Under a router's spindle hangs a dust shoe. You design its lower half, which carries a brush round the cutter and leads the dust forward to the hose. Sizes are from the spindle's axis.

A flat top plate, 166 mm wide, closes your part from above. It runs from 56 mm behind the axis to a round nose 259 mm in front. From 29 mm in front of the axis its sides taper rearward, to 60 mm apart at the rear edge, and its corners are rounded to 25 mm. M5 screws come down through it at ±74.5 mm, 59 and 159 mm forward. The hose opening, 92 mm across, is 176 mm forward.

Raised, the shoe surrounds the spindle's 70 mm nose. Lowered, the plate's underside is 68 mm above the cutter's tip, and the brush must just reach the tip. The brush is a bought flexible strip with a soft backing, 6 mm high and 6.1 mm wide, and 42 mm bristles. The shoe is pushed down with up to 240 N, and chips strike it inside. Make 60 a year; keep it light and harmless to a cutter.

Acetal is light, stands up to chips and won't ruin a cutter that touches it. At 60 a year the ring is milled from plate in two set-ups.

Height comes from the brush: 68 mm less 42 mm of bristle leaves 26 mm. The wall is 17 mm thick, so the M5 threads run down its middle, and a 6 × 6 mm groove in the underside grips the brush's backing. Towards the rear the outline tapers with the top plate and still clears the spindle's nose by 3 mm.

The brush doesn't follow the whole nose. Its rim ends 182 mm in front of the axis, so the suction stays near the cutter. Ahead of that, the ring is only 20 mm deep and has a 5 mm floor, which leaves a 15 mm high passage under the front of the hose opening. The body and the lower rim are cut as two steps of one piece.

CAD program (build123d, mm):

```python
"""Shoe ring. Its top lies on z = 0; the spindle's axis stands at x = 0, y = -531, and forward is toward -y."""

from build123d import *

UP = (0, 0, 1)
DOWN = (0, 0, -1)
CUT = Mode.SUBTRACT


def grid(xs, ys, zs):
    """Every point with these coordinates; a single number stands for a list of one."""
    xs, ys, zs = (v if isinstance(v, (list, tuple)) else [v] for v in (xs, ys, zs))
    return [(x, y, z) for x in xs for y in ys for z in zs]


def both(value, middle=0):
    return [middle - value, middle + value]


RAIL_20 = dict(w=20, h=17.5, m=5, hole=6, sink=8.5, block_w=44, block_h=30, block_l=77.5, along=36, across=32, tap=6)
BEAM_TUBE = (150, 250, 8, 12)
BEAM_Y = -275
BEAM_FRONT, BEAM_REAR = both(BEAM_TUBE[0] / 2, BEAM_Y)
X_SEAT = (10, 25)
X_RAIL_Y = BEAM_FRONT - X_SEAT[0]
CARRIAGE_Y = X_RAIL_Y - RAIL_20["block_h"]
CARRIAGE_T = 40
Z_RAIL_Y = CARRIAGE_Y - CARRIAGE_T
SLIDE_Y = Z_RAIL_Y - RAIL_20["block_h"]
SLIDE_T = 15
SLIDE_FRONT = SLIDE_Y - SLIDE_T
SHOE_W = 166
SHOE_RING_T = 20
SHOE_WALL = 17
SHOE_R = 25
SHOE_TAIL = [(SHOE_W / 2, -560), (30, SLIDE_FRONT)]
BRUSH_Y = -630
BRUSH_BACK = 6
SHOE_FLOOR = 5
COLLAR_Y = -707
SHOE_SCREW_X = 74.5
SHOE_SCREW_Y = [-690, -590]


def rods(points, way, d, length, mode=Mode.ADD):
    with Locations(*[Plane(p, z_dir=way) for p in points]):
        Cylinder(d / 2, length, align=(Align.CENTER, Align.CENTER, Align.MIN), mode=mode)


def holes(points, way, d, depth):
    rods(points, way, d, depth, CUT)


def across(axis, value):
    """The plane square to an axis, with the other two axes in their order; its normal is +x, -y or +z."""
    return {"x": Plane.YZ.offset(value), "y": Plane.XZ.offset(-value), "z": Plane.XY.offset(value)}[axis]


def shoe_outline(span, inset=0, mode=Mode.ADD, nose=COLLAR_Y):
    half = [(SHOE_W / 2, nose), *SHOE_TAIL]
    with BuildSketch(across("z", span[0])) as outline:
        Polygon(*half, *[(-x, y) for x, y in half[::-1]], align=None)
        fillet([v for v in outline.vertices() if v.Y > nose + 1], SHOE_R)
        with Locations((0, nose)):
            Circle(SHOE_W / 2)
        if inset:
            offset(amount=-inset)
    extrude(outline.sketch, span[1] - span[0], dir=UP, mode=mode)


def brush_band(span, width):
    """A band along the middle of the shoe's wall, round the cutter."""
    with BuildPart() as band:
        shoe_outline(span, (SHOE_WALL - width) / 2, nose=BRUSH_Y)
        shoe_outline(span, (SHOE_WALL + width) / 2, CUT, BRUSH_Y)
    return band.part


rim = (-SHOE_RING_T - BRUSH_BACK, -SHOE_RING_T)
groove = brush_band(rim, BRUSH_BACK)
with BuildPart() as ring:
    shoe_outline((-SHOE_RING_T, 0))
    shoe_outline(rim, nose=BRUSH_Y)
    shoe_outline((SHOE_FLOOR - SHOE_RING_T, 0), SHOE_WALL, CUT)
    shoe_outline((rim[0], 0), SHOE_WALL, CUT, BRUSH_Y)
    add(groove, mode=CUT)
    holes(grid(both(SHOE_SCREW_X), SHOE_SCREW_Y, 0), DOWN, 5, SHOE_RING_T)

result = ring.part
```
